Design the outer half of a toy robot's left forearm. Datum (mm): elbow axis, square to the parting plane; z up, x outward from that plane.

- Inner half: 2.3 mm screws on the elbow axis and at z −23.2. They enter from its side. Round each it has a socket, 4.8 wide and 0.8 deep, for the tip of your boss.
- Upper arm: a tongue of 6.6 radius, 8 thick across the parting plane, its neck 12 wide. The elbow bends from 0 to 80° and must stop there. On your side the tongue has a 4.9 bore and needs backing; a friction ring presses it toward you.
- Hand: a 7.2 shaft enters at z −33 and turns by ±90°. Its 10.8 flange lies from z −29.8 to −28.3. A lug on the flange, 4 wide, reaches 7.4 from the wrist axis; it sweeps through your half and stops against the inner one. A friction ring, 7 × 2, is to be squeezed to 1.6 under the flange.
- Blue trim: two 2.2 pegs at z −12 and −17.5, melted over at x 9.2.

The hand may be pulled with 20 N at z −59.5. 200,000 a year, indoors.

Elbow, wrist and trim all meet in this half shell, so the joints are moulded into it. It is ABS, injection moulded, with a 1.6 mm wall.

At the elbow the screw boss doubles as the pivot pin: 4.6 mm thick in the tongue's 4.9 mm bore. Four ribs round it stand 4 mm from the parting plane and back the tongue against the friction ring. The slot for the tongue's neck is a wedge, and its two ends are the stops at 0 and 80°.

At the wrist the end wall has half of a 7.4 mm bore. Its inner face lies at z −31.4, so the ring has just the 1.6 mm it needs below the hand's flange. Closing the two halves traps the hand.

For the trim there are two 2.4 mm holes, each with a flat pad inside at x 9.2, so the melted heads bear squarely. The skin swells to 12 mm near z −16 and gives the pads their depth.

CAD program (FreeCAD, mm):

```python
"""Left forearm outer."""

import math
import FreeCAD as App
import Part
from FreeCAD import Vector

WALL = 1.6
DRAFT = 2
PIN_DRAFT = 0.6
SHUT_OFF = 3
KISS = 0.1  # a window's core ends so far past the skin, where it shuts on the cavity
PILOT_R, PILOT_DEEP, BOSS_R = 0.9, 19, 2.3
REGISTER = 0.8  # a boss enters its sleeve so far
RING_GAP = 1.6
PEG_HOLE_R = 1.2
FOREARM = 33
WRIST_GAP = 0.05
ELBOW_RANGE = (0, 80)
FOREARM_ROWS = ((-33, -9.5, 9.5, 9.3, 9.3, 3), (-30, -10.3, 10.3, 10.2, 10.2, 3), (-24, -10.8, 10.8, 10.5, 11, 3), (-16, -11.5, 11.5, 11, 12, 3), (-8, -10.2, 10.2, 10.5, 11, 3.2),
                (0, -8.9, 8.9, 9.8, 9.8, 4), (4, -7.9, 7.9, 9.5, 9.5, 4), (7, -5.3, 5.3, 9.2, 9.2, 4), (8.6, -2.2, 2.2, 8.5, 8.5, 4))
FOREARM_SCREW = (0, -23.2)
ELBOW_R = 7.2
ELBOW_FACE = 10.6
TONGUE_NECK = 6
ELBOW_HALF = 4
ELBOW_CHEEK = ((-14, 3), (-7, -3.5), (2, -7.9), (14, -7.9), (14, 12), (-14, 12))
FOREARM_PEGS, FOREARM_PAD = ((0, -12), (0, -17.5)), 9.2
CUFF = (-30, -26)
WRIST_R, WRIST_FLANGE_R = 3.6, 5.4
AXES = {"X": (Vector(1, 0, 0), Vector(0, 1, 0), Vector(0, 0, 1)),
        "Z": (Vector(0, 0, 1), Vector(1, 0, 0), Vector(0, 1, 0))}


def tan(degrees):
    return math.tan(math.radians(degrees))


def polar(radius, degrees, about=(0, 0)):
    return about[0] + radius * math.cos(math.radians(degrees)), about[1] + radius * math.sin(math.radians(degrees))


def spot(pull, at, high):
    """The point at that height on the line along the pull through at."""
    w, u, v = AXES[pull]
    return w * high + u * at[0] + v * at[1]


def box(u0, u1, v0, v1):
    return [(u0, v0), (u1, v0), (u1, v1), (u0, v1)]


def contour(corners, high, inset=0):
    """A closed outline through corners (u, v), moved inward by inset."""
    points = [Vector(u, v, 0) for u, v in corners]
    hand = math.copysign(1, sum(a.cross(b).z for a, b in zip(points, points[1:] + points[:1])))
    outline = []
    for k, point in enumerate(points):
        a = (point - points[k - 1]).normalize()
        b = (points[(k + 1) % len(points)] - point).normalize()
        turn = math.atan2(a.cross(b).z, a.dot(b))
        into = Vector(-a.y - b.y, a.x + b.x, 0).normalize()
        at = point + into * (hand * inset / math.cos(turn / 2))
        outline.append(spot("X", (at.x, at.y), high))
    return Part.makePolygon(outline + outline[:1])


def slab(corners, start, end, draft=PIN_DRAFT):
    """A drafted extrusion. The outline holds at start and shrinks toward end; a negative draft lets it grow."""
    return Part.makeLoft([contour(corners, start), contour(corners, end, abs(end - start) * tan(draft))], True, True)


def turned(pull, at, profile):
    """A revolve of a closed profile of (radius, height) about the line along the pull through at."""
    w, u, v = AXES[pull]
    points = [spot(pull, at, high) + (u * 0.6 + v * 0.8) * radius for radius, high in profile]
    return Part.Face(Part.makePolygon(points + points[:1])).revolve(spot(pull, at, 0), w, 360)


def peg(at, radius, start, end, draft=PIN_DRAFT):
    """A round pin or hole. The radius holds at start and grows toward end."""
    return turned("X", at, [(0, start), (radius, start), (radius + abs(end - start) * tan(draft), end), (0, end)])


def kissing(pins, surface):
    """Core pins that end at the skin, so that they shut on the cavity with their tips and not along their flanks."""
    return [pin.common(surface.translated(Vector(KISS, 0, 0))) for pin in pins]


def boss(at, tip=-REGISTER):
    """A screw boss, cored down to the wall or as far as a core pin may reach."""
    root, floor, lean = tip + 33, tip + PILOT_DEEP, tan(PIN_DRAFT)
    return turned("X", at, [(PILOT_R + 0.2, tip), (BOSS_R - 0.25, tip), (BOSS_R, tip + 0.3), (BOSS_R + 33 * lean, root), (0, root),
                            (0, floor), (PILOT_R - PILOT_DEEP * lean, floor), (PILOT_R + 0.03, tip + 0.3)])


def running(steps):
    """The running total of the steps, from 0."""
    marks = [0]
    for step in steps:
        marks.append(marks[-1] + step)
    return marks


def between(rows, count):
    """Rows at even steps, on curves through the given ones that never overshoot them."""
    steps = [math.hypot(b[0] - a[0], max(abs(v - u) for u, v in zip(a[1:5], b[1:5]))) for a, b in zip(rows, rows[1:])]
    rates = [[(v - u) / h for u, v in zip(a, b)] for a, b, h in zip(rows, rows[1:], steps)]
    slopes = [rates[0], *([2 * p * q / (p + q) if p * q > 0 else 0 for p, q in zip(a, b)] for a, b in zip(rates, rates[1:])), rates[-1]]
    marks, out = running(steps), []
    for i in range(count):
        s = marks[-1] * i / (count - 1)
        k = min(sum(m <= s for m in marks), len(steps)) - 1
        t, h = (s - marks[k]) / steps[k], steps[k]
        out.append([(1 + 2 * t) * (1 - t) ** 2 * a + t * (1 - t) ** 2 * h * p + t * t * (3 - 2 * t) * b + t * t * (t - 1) * h * q
                    for a, b, p, q in zip(rows[k], rows[k + 1], slopes[k], slopes[k + 1])])
    return out


def spline(points, first_way, last_way):
    """A cubic spline through points at parameters 0, 1, 2..., with the given end derivatives."""
    last = len(points) - 1
    ways = [first_way] + [(points[i + 1] - points[i - 1]) * 0.5 for i in range(1, last)] + [last_way]
    for _ in range(40):
        for i in range(1, last):
            ways[i] = ((points[i + 1] - points[i - 1]) * 3 - ways[i - 1] - ways[i + 1]) * 0.25
    poles = [points[0], points[0] + first_way * (1 / 3)]
    for i in range(1, last):
        poles.append(points[i] * 2 - points[i + 1] + (ways[i] * 2 + ways[i + 1]) * (1 / 3))
    poles += [points[last] - last_way * (1 / 3), points[last]]
    curve = Part.BSplineCurve()
    curve.buildFromPolesMultsKnots(poles, [4] + [1] * (last - 1) + [4], [float(i) for i in range(last + 1)], False, 3)
    return curve.toShape()


def arch(row, lean, past):
    """One half section of a skin: a drafted superellipse that reaches past the seam."""
    along, near, far, _, depth, n = row
    mid, half = (near + far) / 2, (far - near) / 2
    slope, curve = min(tan(DRAFT), 0.3 * half / depth), [(-1, -past)]
    for k in range(201):
        c, s = -math.cos(k * math.pi / 200), math.sin(k * math.pi / 200)
        u, w = (v / (abs(c) ** n + abs(s) ** n) ** (1 / n) for v in (c, s))
        curve.append((u, w * depth))
    curve.append((1, -past))
    fine = [spot("X", (mid + u * (half - slope * w), along + lean * w), w) for u, w in curve]
    run = running((b - a).Length for a, b in zip(fine, fine[1:]))
    points = [fine[0]]
    for k in range(1, 14):
        s = run[-1] * k / 14
        i = sum(r <= s for r in run) - 1
        points.append(fine[i] + (fine[i + 1] - fine[i]) * ((s - run[i]) / (run[i + 1] - run[i])))
    points.append(fine[-1])
    ways = [(b - a).normalize() * (run[-1] / 14) for a, b in (fine[:2], fine[-2:])]
    return Part.Wire([spline(points, *ways), Part.LineSegment(fine[-1], fine[0]).toShape()])


def skin(rows, inset=0, count=16):
    """The half of a lofted body on one side of its seam; with inset, the smaller body that lies so far inside it."""
    first, last = rows[0][0], rows[-1][0]
    if inset:
        dense, low, top = between(rows, 240), first + inset, last - inset
        rows = []
        for z in (low, *(r[0] for r in dense[::3] if low + 0.05 < r[0] < top - 0.05), top):
            near = [(r, math.sqrt(max(inset ** 2 - (r[0] - z) ** 2, 0))) for r in dense if abs(r[0] - z) <= inset + 0.001]
            own = min(dense, key=lambda r: abs(r[0] - z))
            rows.append((z, max(r[1] + d for r, d in near), *(min(r[i] - d for r, d in near) for i in (2, 3, 4)), own[5]))
    sections = [arch(r, tan(1.5) * (1 - 2 * (r[0] - first) / (last - first)), 1 + inset / 2) for r in between(rows, count)]
    return Part.makeLoft(sections, True, False, False, 8)


def relief(rows, corners, depth, start=-2, draft=2):
    """A shallow recess in a skin, inside an outline."""
    return slab(corners, start, 32, -draft).cut(skin(rows, depth))


def friction_pivot(at, half):
    """Backs the tongue."""
    u, v = at
    return [slab(arm, half, 20, -0.5) for arm in (box(u - 5.6, u - 1.6, v - 0.55, v + 0.55), box(u + 1.6, u + 5.6, v - 0.55, v + 0.55),
                                                  box(u - 0.55, u + 0.55, v - 5.6, v - 1.6), box(u - 0.55, u + 0.55, v + 1.6, v + 5.6))]


def sweep_slot(half, first, last, reach, start, end, about=(0, 0)):
    """The room that a bar of that half width sweeps between two angles; its ends are the stops."""
    ends = [polar(reach, first, polar(half, first - 90, about)), polar(reach * 1.6, (first + last) / 2, about), polar(reach, last, polar(half, last + 90, about))]
    return slab([polar(half, first - 90, about), *ends, polar(half, last + 90, about)], end, start, -SHUT_OFF)


def forearm_outside():
    part = skin(FOREARM_ROWS)
    part = part.cut([relief(FOREARM_ROWS, box(-15, 15, z - 0.35, z + 0.35), 0.4, draft=1) for z in CUFF])
    part = part.cut(relief(FOREARM_ROWS, ELBOW_CHEEK, 0.4, ELBOW_HALF + 1.5))
    return part.fuse(turned("X", (0, 0), [(0, 5), (ELBOW_R + 0.2, 5), (ELBOW_R, ELBOW_FACE - 0.5), (ELBOW_R - 0.6, ELBOW_FACE), (0, ELBOW_FACE)]))


WRIST_FLANGE = WALL + RING_GAP + WRIST_GAP + 1.5


def forearm_hollow():
    # The inside of the forearm
    part = Part.makeBox(80, 600, 600, Vector(-80, -300, -300))  # all that lies across the seam
    part = part.fuse(skin(FOREARM_ROWS, WALL))
    part = part.fuse(sweep_slot(TONGUE_NECK, 90 + ELBOW_RANGE[0], 90 + ELBOW_RANGE[1], 15, -2, ELBOW_HALF + 0.3))
    part = part.fuse(turned("Z", (0, 0), [(0, -FOREARM - 3), (WRIST_R + 0.12, -FOREARM - 0.4), (WRIST_R + 0.12, WALL - FOREARM + 0.6), (WRIST_FLANGE_R + 0.4, WALL - FOREARM + 0.6),
                                          (WRIST_FLANGE_R + 0.4, WRIST_FLANGE - FOREARM + 0.5), (0, WRIST_FLANGE - FOREARM + 0.5)]))
    part = part.cut([boss(at) for at in ((0, 0), FOREARM_SCREW)])
    part = part.cut(friction_pivot((0, 0), ELBOW_HALF))
    part = part.cut([peg(at, 2.2, FOREARM_PAD, 14) for at in FOREARM_PEGS])
    return part.fuse(kissing([peg(at, PEG_HOLE_R, 7, 13, 0) for at in FOREARM_PEGS], skin(FOREARM_ROWS)))


def make_left_forearm_outer():
    return forearm_outside().cut(forearm_hollow()).removeSplitter()


result = make_left_forearm_outer()
Part.show(result)
```
